Needed: 30,000 pinions a year for the third mesh of a small servo. Each is carried by a brass wheel and runs on a fixed pin. Heights are from the pinion's foot, in mm.

- Pin: hardened steel, 1.588 diameter, through the full height.
- Brass wheel: 3.4 bore from height 0.3 to 2.2. It brings 0.13 N m at stall. Its own teeth, of 7.8 pitch radius, lie below the foot, at heights −3.2 to −1.9, and are driven on the side where the driven wheel stands.
- Driven wheel: hardened steel, 39 teeth, module 0.4, 20°, shift −0.42, centres 9.45, heights 2.5 to 5.0. Ratio 39:8.
- The foot rests on a fixed face; another fixed face lies at 5.4.
- Tooth force 81 N; total side force on the pin 74 N.
- About 880 rpm, greased, −15 to 70 °C.

Eight teeth must carry 81 N at module 0.4, so the pinion is 42CrMo4, hobbed and then hardened. Eight standard teeth would be undercut. A shift of +0.55 thickens their roots and, with the wheel's −0.42, opens the centres to 9.45 mm. The tips are shortened by 0.15 module, since the shift makes them pointed.

The teeth are turned down to 3.44 mm over the lowest 2.2 mm. These stubs press 0.02 mm into the brass and work as a knurl; the step above them seats on the wheel. Full teeth run from 2.2 to 5.2 mm and cover the driven wheel, with 0.2 mm of end play left.

The bore is 1.65 mm. Its 0.06 mm of play allows for movement in the quench and for closing under the press fit. About 0.5 mm of steel remains between bore and tooth root. On the pin the mean pressure is about 74 / (1.588 × 5.2) = 9 MPa. It is not even: the brass wheel is driven below the foot, which tips the pinion, so about 70 N bears at the bore's upper end. Carried on 1 mm of length, that is 70 / (1.588 × 1) = 44 MPa, still light for hardened steel on hardened steel.

CAD program (FreeCAD, mm):

```python
"""Second pinion."""

import math

import FreeCAD as App
import Part
from FreeCAD import Vector


class Gear:
    def __init__(self, module, teeth, shift, topping):
        self.module = module
        self.teeth = teeth
        self.shift = shift
        self.topping = topping


pressure_angle = 20
backlash = 0.015  # off the thickness of each tooth
pinion_2 = Gear(0.4, 8, 0.55, 0.15)


def tip_d(gear):
    return gear.module * (gear.teeth + 2 + 2 * gear.shift - 2 * gear.topping)


end_bore = 1.65
edge_break = 0.1
lead_in = 0.3
wheel_2_z = 16.7
wheel_2_bore = 3.4
bell_h = 5.4
pinion_2_z = 19.9
pinion_2_l = 5.2
brass_press = 0.04
shank_2_d = wheel_2_bore + brass_press


def polar(radius, angle):
    return Vector(radius * math.cos(angle), radius * math.sin(angle), 0)


def tooth_gaps(gear, solid=0):
    """The involute gaps between the teeth, with a tooth standing on +X; so many gaps about it are left solid."""
    m, z, x, pressure = gear.module, gear.teeth, gear.shift, math.radians(pressure_angle)
    base, root, rim = m * z / 2 * math.cos(pressure), m * (z / 2 - 1.25 + x), tip_d(gear) / 2 + 0.1 * m
    half_tooth = (math.pi / 2 + 2 * x * math.tan(pressure) - backlash / m) / z

    def flank(radius, side):
        roll = math.acos(min(base / radius, 1))
        return polar(radius, side * (math.pi / z - half_tooth - math.tan(pressure) + pressure + math.tan(roll) - roll))

    foot = root + 0.2 * m  # where the rounded root meets the flank
    start = max(base, foot)
    tip = Vector(rim + m, 0, 0)
    edges = []
    if start > foot:
        edges.append(Part.LineSegment(flank(foot, -1), flank(start, -1)).toShape())
    edges.append(Part.Arc(flank(start, -1), flank((start + rim) / 2, -1), flank(rim, -1)).toShape())
    edges.append(Part.LineSegment(flank(rim, -1), tip).toShape())
    edges.append(Part.LineSegment(tip, flank(rim, 1)).toShape())
    edges.append(Part.Arc(flank(rim, 1), flank((start + rim) / 2, 1), flank(start, 1)).toShape())
    if start > foot:
        edges.append(Part.LineSegment(flank(start, 1), flank(foot, 1)).toShape())
    edges.append(Part.Arc(flank(foot, 1), Vector(root, 0, 0), flank(foot, -1)).toShape())
    gap = Part.Face(Part.Wire(edges))
    return [
        gap.rotated(Vector(0, 0, 0), Vector(0, 0, 1), (solid + 1) * 180 / z + i * 360 / z)
        for i in range(z - solid)
    ]


def pinion_outline(gear, bore, length, shank_d, shank_l):
    """The shank stands on z = 0, with a lead-in for the press."""
    r, s, b, c = tip_d(gear) / 2, shank_d / 2, bore / 2, edge_break
    return [(b, 0), (s - c, 0), (s, lead_in), (s, shank_l), (r, shank_l), (r, length - c), (r - c, length), (b, length)]


pinion_2_outline = pinion_outline(pinion_2, end_bore, pinion_2_l, shank_2_d, wheel_2_z + bell_h - pinion_2_z)
outline = pinion_2_outline
gear = pinion_2
z0 = 0
z1 = pinion_2_l
solid = 0

points = [Vector(x, 0, z) for x, z in outline]
profile = Part.Face(Part.makePolygon(points + points[:1]))
# the seam of the turned blank lies in a tooth gap
profile = profile.rotated(Vector(0, 0, 0), Vector(0, 0, 1), (solid + 1) * 180 / gear.teeth)
piece = profile.revolve(Vector(0, 0, 0), Vector(0, 0, 1), 360)

gaps = [gap.translated(Vector(0, 0, z0)).extrude(Vector(0, 0, z1 - z0)) for gap in tooth_gaps(gear, solid)]
piece = piece.cut(gaps)

result = piece
Part.show(result)
```
